Between a robot's upper arm and forearm we need the piece that turns with the arm's twist and carries the elbow. Ten a year.

The datum is the lower face of the twist bearing, on the arm's axis. The bearing is 20 × 36 × 8, its inner ring 26 mm across. On top of that ring sits a gear with a 20.04 mm recess, 1.5 mm deep, three 3.4 mm holes on a 13 mm circle, and a 3.1 mm dowel hole 6.5 mm from the axis. The dowel hole lies opposite one of the three, on the line through the axis that is square to the elbow's axle. Below, a fixed cover 3 mm thick has a 31 mm hole.

The elbow's 15 mm axle crosses the axis 65 mm below the datum. It must not turn in this piece; it has a 5 mm cross hole for a spring pin 28 mm long. Spacers on the axle leave 24 mm between them. The forearm straddles the piece with a 27 mm slot, bends 115 degrees and sweeps 41 mm round the axle. Its inner walls are 32 mm from the axle.

Elbow torque peaks at 9 N m.

The shape is a stepped spindle above and an eye below, so it is turned from 30 mm aluminium 6061-T6 bar, then milled, drilled in a jig and painted.

The top is a 20 mm journal. It ends 9.3 mm above the datum, 0.2 mm short of the gear's recess floor, so that the gear clamps the bearing's ring against a 26 mm collar. Three M3 threads and a pressed dowel take the gear. The collar is 4 mm high, and the 30 mm shank starts 1 mm below the fixed cover.

The shank is flattened to 24 mm, which fits between the spacers and leaves 1.5 mm each side in the forearm's slot. The flats reach 56 mm above the axle, past the 41 mm that the bending forearm sweeps. The end lies 14 mm beyond the axle.

The pin's hole crosses the full 30 mm. At 9 N m the pin shears with 9/0.015 = 600 N, and presses on 6.5 mm of wall each side with a mean of 600/(5 × 6.5) = 18 MPa.

CAD program (build123d, mm):

```python
"""Elbow lug."""

import math
from build123d import *

THREAD = {3: 0.5, 4: 0.7, 5: 0.8, 6: 1.0, 8: 1.25}  # ISO coarse pitches
B6902, CROSSED = (15, 28, 7, 19.2), (20, 36, 8, 26)  # F6902 and crossed roller 208
TIGHT = 0.01
SIDES = {-1: "left", 1: "right"}
TUBE_END = -44
ELBOW_DROP = 109  # from the roll motor to the elbow
EYE_W = 24
EYE_END = 14
LUG_FLAT = 70
PIN_D = 5
END_T = 3
GEAR_PILOT = 1.5
GEAR_BOLTS = 13
DOWEL_D, DOWEL_L = 3, 10  # drives the spindle from its gear
LUG_D = 30


def at(origin=(0, 0, 0), z=(0, 0, 1), x=None):
    """A frame by its origin and directions."""
    return Location(Plane(origin, x_dir=x, z_dir=z))


def ring_of(circle, count=4, start=45):
    return [Pos(circle / 2 * math.cos(a), circle / 2 * math.sin(a)) for a in (math.radians(start + k * 360 / count) for k in range(count))]


DOWN = (Align.CENTER, Align.CENTER, Align.MAX)


def bore(d, depth):
    """A flat-ended hole down from each current location."""
    Cylinder(d / 2, depth, align=DOWN, mode=Mode.SUBTRACT)


def tapped(size, depth):
    """A blind thread, drilled three pitches deeper."""
    bore(size, depth)
    bore(size - THREAD[size], depth + 3 * THREAD[size])


def turned(profile):
    """Revolves (r, z) corners about z; a third number is the radius of the arc that leads to that corner."""
    with BuildSketch(Plane.XZ) as half:
        with BuildLine():
            for a, b in zip(profile, [*profile[1:], profile[0]]):
                RadiusArc(a[:2], b[:2], b[2]) if len(b) > 2 else Line(a[:2], b[:2])
        make_face()
    revolve(half.sketch, Axis.Z)


def eye(place, length, leans):
    """The flats, cross hole and pin holes at a shaft's end; z points out of that end, x along the joint's axle."""
    with Locations(*[place * Pos(s * (EYE_W / 2 + 5), 0, EYE_END - length / 2) for s in SIDES]):
        Box(10, 40, length, mode=Mode.SUBTRACT)
    with Locations(place * at((EYE_W / 2, 0, 0), (1, 0, 0))):
        bore(B6902[0], EYE_W)
    with Locations(*[place * Rot(lean, 0, 0) * Pos(0, 0, LUG_D) for lean in leans]):
        bore(PIN_D, 2 * LUG_D)


SPINDLE_TOP = CROSSED[2] + GEAR_PILOT - 0.2  # heights are measured from the twist bearing's lower face, which is level with the end of the upper arm's tube
ELBOW_Z = -ELBOW_DROP - TUBE_END


def spindle_profile(shank, step, end):
    r, collar = CROSSED[0] / 2, CROSSED[3] / 2
    return [(0, end), (shank / 2 - 1, end), (shank / 2, end + 1), (shank / 2, step), (collar, step), (collar, 0), (r, 0), (r, SPINDLE_TOP - 0.4), (r - 0.4, SPINDLE_TOP), (0, SPINDLE_TOP)]


ELBOW_LUG = spindle_profile(LUG_D, -END_T - 1, ELBOW_Z - EYE_END)
LUG_EYE = at((0, 0, ELBOW_Z), (0, 0, -1), (0, 1, 0))
GEAR_SCREWS = ring_of(GEAR_BOLTS, 3, 0)
GEAR_DOWEL = Pos(-GEAR_BOLTS / 2, 0)


def gear_holes():
    with Locations(*[Pos(0, 0, SPINDLE_TOP) * p for p in GEAR_SCREWS]):
        tapped(3, 7)
    with Locations(Pos(0, 0, SPINDLE_TOP) * GEAR_DOWEL):
        bore(DOWEL_D - TIGHT, DOWEL_L / 2 + 2)


with BuildPart() as lug:
    turned(ELBOW_LUG)
    eye(LUG_EYE, LUG_FLAT, (90,))
    gear_holes()

result = lug.part
```
